A rover's radio mast stands on a thin sheet deck, and the deck alone can't take its tilting. We need a short member under the deck, running fore and aft between two cross rails. The cross rails are 30 mm square with 8 mm slots, and their facing sides are 220 mm apart. The deck lies on top of them and a flat lid lies against their undersides, so the member has the same 30 mm of height.

Measured from the rear cross rail's face, on the member's centre line, an M6 screw of the mast's foot comes down at 175 mm. One for a small instrument post comes down at 120 mm. The mast's screw pulls up with 1 kN in a hard jolt. Cast corner brackets with M6 screws are in stock. 12 a year.

A piece of 30 mm slotted profile fills the height exactly and meets the deck and lid flush. Its top slot runs under both screws, so slot nuts take them with no drilling, and small fore-and-aft errors in the deck's holes don't matter. The side slots take the corner brackets that tie it to the cross rails.

The pull of 1 kN acts 45 mm from the front end. Treated as simply supported, the rail sees 1,000 × 45 × 175 / 220 = 36 N m. With a second moment of about 28,000 mm⁴ that is 19 MPa, so the section is chosen for fit and not for strength.

The part is one saw cut at each end, 220 mm apart and square, then anodising.

CAD program (build123d, mm):

```python
"""Mast rail."""

import math
from build123d import *

bar = 30
slot_w, lip_t, slot_depth, core_d = 8.2, 2.2, 9, 6.8
tub_len = 220


def outline(corners, plane=Plane.XY):
    """A closed sketch through corners (x, y) or (x, y, radius)."""
    ends = []
    for before, here, after in zip(corners[-1:] + corners[:-1], corners, corners[1:] + corners[:1]):
        point, radius = Vector(here[:2]), here[2] if len(here) > 2 else 0
        back, on = (Vector(before[:2]) - point).normalized(), (Vector(after[:2]) - point).normalized()
        half = math.radians(back.get_angle(on)) / 2
        leg = radius / math.tan(half)
        crown = point + (back + on).normalized() * (radius / math.sin(half) - radius) if radius else None
        ends.append((point + back * leg, crown, point + on * leg))
    with BuildSketch(plane) as sketch:
        with BuildLine():
            for (start, middle, end), following in zip(ends, ends[1:] + ends[:1]):
                if middle is not None:
                    ThreePointArc(start, middle, end)
                if (following[0] - end).length > 1e-6:
                    Line(end, following[0])
        make_face()
    return sketch.sketch


def pad(sketch, way, start, end, mode=Mode.ADD):
    """Extrudes a sketch along a direction, from start to end."""
    extrude(sketch.moved(Location(Vector(way) * start)), amount=end - start, dir=way, mode=mode)


def rounds(way, points, d, start, end, mode=Mode.ADD):
    """Cylinders along x, y or z from start to end; points gives the two other coordinates, in the order x, y, z."""
    plane = {RIGHT: Plane.YZ, AHEAD: Plane.XZ, UP: Plane.XY}[way]
    with BuildSketch(plane) as sketch:
        with Locations(*points):
            Circle(d / 2)
    pad(sketch.sketch, way, min(start, end), max(start, end), mode)


def holes(way, points, d, start, end):
    rounds(way, points, d, start, end, Mode.SUBTRACT)


RIGHT, AHEAD, UP = (1, 0, 0), (0, 1, 0), (0, 0, 1)


def profile_corners():
    """The outline of the 30 x 30 profile, counter-clockwise."""
    h, w, under, floor = bar / 2, slot_w / 2, bar / 2 - lip_t, bar / 2 - slot_depth
    half_slot = [(h, w, 0.6), (under, w, 0.6), (under, 8.25, 0.4), (9.4, 8.25, 0.4), (floor, 4.85, 0.4)]
    side = [(x, -y, r) for x, y, r in half_slot] + half_slot[::-1] + [(h, h, 2)]
    return [((x, -y, -x, y)[k], (y, x, -y, -x)[k], r) for k in range(4) for x, y, r in side]


corner_voids, corner_void_d = [(a, b) for a in (-11.6, 11.6) for b in (-11.6, 11.6)], 4.4


def profile(length):
    """Slotted profile along z from 0."""
    pad(outline(profile_corners()), UP, 0, length)
    holes(UP, [(0, 0)], core_d, 0, length)
    holes(UP, corner_voids, corner_void_d, 0, length)


with BuildPart() as rail:
    profile(tub_len)

result = rail.part
```
